Inside the front end of a robot's forearm tube, a 20 mm shaft turns at up to 3,500 rpm in a 6804 bearing (20 × 32 × 7 mm). Design what holds that bearing in the tube. The tube has a 56 mm seat, 21.3 mm deep from its end. The wrist housing's 56 mm spigot, bored 36 mm, enters the same seat by 6 mm. The wrist room in front is full of grease, which must stay out of the tube; a 20 × 30 × 5 mm lip seal is in stock. A spring pushes shaft and bearing forward with 90 N, and gear thrust is 28 N. The bearing's inner ring is 23.8 mm across its face. Make 400 a year.

Between the seat's floor and the wrist's spigot 15.3 mm remain. A ring 15 mm long fits with 0.3 mm to spare, so the wrist bears on the tube's end and not on the ring; the spring keeps the ring forward against the spigot.

Outside it is 55.96 mm, a sliding fit in the 56 mm seat. From behind, the bearing is pressed into a 31.98 mm seat, 7 mm deep. From the front, a 30 mm seat takes the lip seal. Between them a 1.5 mm wall with a 28 mm hole carries the spring's push from the outer ring and stays clear of the inner one.

The lip seal closes only the way along the shaft. Round the ring's outside the sliding fit leaves 0.02 mm, and grease would creep through it into the tube. So before the wrist goes on, the ring's front face gets an unbroken bead of liquid sealant, about 46 mm across, where the spigot presses on it. Whenever the wrist has been off, both faces are cleaned and the ring gets a new bead.

The shaft runs only as true as bearing seat and outside agree, so both are turned in one chucking. 6061 is ample for 90 N.

The part in build123d (millimetres):

```python
"""Bearing ring. z = 0 is its rear face, 21 mm inside the tube's end; +z points forward, to the wrist."""

from build123d import *

FIT = 0.04  # play of a pilot; it comes off the shaft
LEAD = -0.5  # lead-in chamfer: in an outline a third figure under 0 chamfers the corner, one over 0 rounds it
BEARINGS = {"688": (8, 16, 5, 10.6), "6804": (20, 32, 7, 23.8), "6812": (60, 78, 10, 66), "63802": (15, 24, 7, 17.8)}  # bore, outside, width, inner ring
SEAT_688, SEAT_6804 = (outside - tight for (_, outside, *_), tight in zip(BEARINGS.values(), (0.01, 0.02)))  # K7 and N7
TUBE_PILOT = 56
BEND_SEAL = (20, 30, 5)
RING_L, RING_SEAL_Z = 15, 8.5  # the front face is bedded on the wrist's spigot in liquid sealant
BEARING_RING_PROFILE = [(SEAT_6804, 0, LEAD), (TUBE_PILOT - FIT, 0, LEAD), (TUBE_PILOT - FIT, RING_L, LEAD), (BEND_SEAL[1], RING_L, -1.5), (BEND_SEAL[1], RING_SEAL_Z), (28, RING_SEAL_Z), (28, 7), (SEAT_6804, 7)]


def outline(points):
    """A sketch through the points, with their corners rounded or chamfered."""
    with BuildSketch() as sketch:
        Polygon(*[p[:2] for p in points], align=None)
        for u, v, *size in points:
            if size:
                corner = sketch.vertices().sort_by_distance((u, v, 0))[0]
                fillet(corner, size[0]) if size[0] > 0 else chamfer(corner, -size[0])
    return sketch.sketch


def half_section(profile):
    """The sketch of a profile of (diameter, z)."""
    return outline([(d / 2, *rest) for d, *rest in profile])


def turn(profile, plane=Plane.XY, mode=Mode.ADD):
    """Revolves a profile about the plane's z."""
    return revolve(plane.location * Plane.XZ.location * half_section(profile), Axis(plane.origin, plane.z_dir), mode=mode)


def drill(*patterns, on=Plane.XY):
    """Cuts patterns of holes; on is where their own planes are counted from."""
    for h in patterns:
        mouth = [(h.seat[0], 3), (h.seat[0], -h.seat[1]), (h.d, -h.seat[1])] if h.seat[0] else [(h.sink, 0), (h.d, (h.d - h.sink) / 2)] if h.sink else [(h.d, 0)]
        step = [(h.core, -h.depth), (h.core, -h.drilled)] if h.drilled > h.depth else []
        tip = (0, -h.drilled - (0 if h.through else 0.18 * h.core))
        tool = turn([(0, mouth[0][1]), *mouth, (h.d, -h.depth), *step, tip], mode=Mode.PRIVATE)
        with Locations(*[on.location * h.plane.location * Pos(u, v) for u, v in h.points]):
            add(tool, mode=Mode.SUBTRACT)


def turned(profile, *holes):
    """A piece off the lathe, with its holes."""
    with BuildPart() as piece:
        turn(profile)
        drill(*holes)
    return piece.part


result = turned(BEARING_RING_PROFILE)
```
